- Leads one corner of a 5 t generator set from its rubber foot into the skid's rail.
- Datum: the foot's vertical axis.
- Above: the rail's lower flange, 5 mm mild steel. Its flat underside is 113 wide and starts 54 inward of the axis.
- An 8 mm cross rib stands on that flange, 260 or 270 along the rail from the axis, depending on the corner. The other way, the rail is free for at least 345.
- Below: the foot's top, 110 in diameter, with a threaded M16 insert. Its bolt comes down through the flange.
- Load: up to 16 kN upward, all the time, with some vibration.
- Outdoors, close to wet ground.
- 800 a year.

A 5 mm flange should not carry 16 kN at one bolt while the nearest rib is 260 to 270 mm away. The pad therefore has to reach that rib and be much stiffer than the flange.

I make it a flat plate of S235, 580 × 100 × 15, cut by laser, welded under the rail and powder coated with the skid. Half its length is 290, so it passes under the rib at either distance. Because it is symmetrical, one piece serves all four corners.

At 100 wide it stays on the flat between the rail's bends. Its section modulus is 100 × 15² / 6 = 3,750 mm³, against about 470 for the flange alone.

One 17.5 hole in the middle passes the M16 bolt. The corners are rounded to 15.

The part in FreeCAD (millimetres):

```python
"""Foot pad."""

import FreeCAD as App
import Part
from FreeCAD import Vector

CLEAR = {4: 4.5, 5: 5.5, 6: 6.6, 8: 9, 10: 11, 12: 13.5, 16: 17.5}
FOOT_PAD = (580, 100, 15)

length, width, t = FOOT_PAD
plate = Part.makeBox(length, width, t, Vector(-length / 2, -width / 2, 0))
corners = [e for e in plate.Edges if e.BoundBox.ZLength > t / 2]
plate = plate.makeFillet(t, corners)
plate = plate.cut(Part.makeCylinder(CLEAR[16] / 2, t + 2, Vector(0, 0, -1)))

result = plate
Part.show(result)
```
